Design the connecting link between a servo horn and the lifting arm of a table-top robot. The two M3 pivot bolts are parallel and 35 mm apart. Owners should also be able to try shorter spans, in 5 mm steps.

The arm's lug and the horn face each other across a 2.1 mm gap, and the link runs in that gap together with a 0.5 mm washer. Lug and horn are each 2 mm thick.

The link mainly pushes. Its peak load is 47 N, when the servo stalls. It swings on the bolts at each flip, dry and indoors. One per robot, 1,000 robots a year.

The gap less the washer leaves 1.6 mm, so a flat strip 1.5 mm thick runs with 0.1 mm of play. Eight 3.2 mm holes at 5 mm pitch give the 35 mm span and all the shorter ones.

The strip is 7 mm wide and 41 mm long, which leaves 1.9 mm beside each hole and 1.4 mm at the ends.

Lug and horn push on opposite sides, with their mid-planes 4.1 mm apart. Half of that offset bends the link: 47 × 2.05 = 96 N mm. At a hole the modulus is 3.8 × 1.5² / 6 = 1.43 mm³, so the stress is 68 MPa. Direct compression adds 47 / 5.7 = 8 MPa. Aluminium 5052-H32, typically yielding near 190 MPa, is enough.

Laser cutting makes outline and holes in one step, with no die to pay for at 1,000 a year. The ends have 2 mm corner radii.

The part in FreeCAD (millimetres):

```python
"""Link."""

import FreeCAD as App
import Part
from FreeCAD import Vector

HOLE_PITCH = 5
HOLE = 3.2  # M3 clearance
LINK_L, LINK_W, LINK_T, LINK_END, LINK_R = 40, 7, 1.5, 3, 2
LINK_SPAN = LINK_L - HOLE_PITCH

length = LINK_SPAN + 2 * LINK_END
link = Part.makeBox(length, LINK_W, LINK_T, Vector(-length / 2, -LINK_W / 2, 0))
corners = [e for e in link.Edges if e.BoundBox.ZLength > LINK_T / 2]
link = link.makeFillet(LINK_R, corners)

holes = [
    Part.makeCylinder(HOLE / 2, LINK_T + 2, Vector(-LINK_SPAN / 2 + i * HOLE_PITCH, 0, -1))
    for i in range(LINK_L // HOLE_PITCH)
]

result = link.cut(holes)
Part.show(result)
```
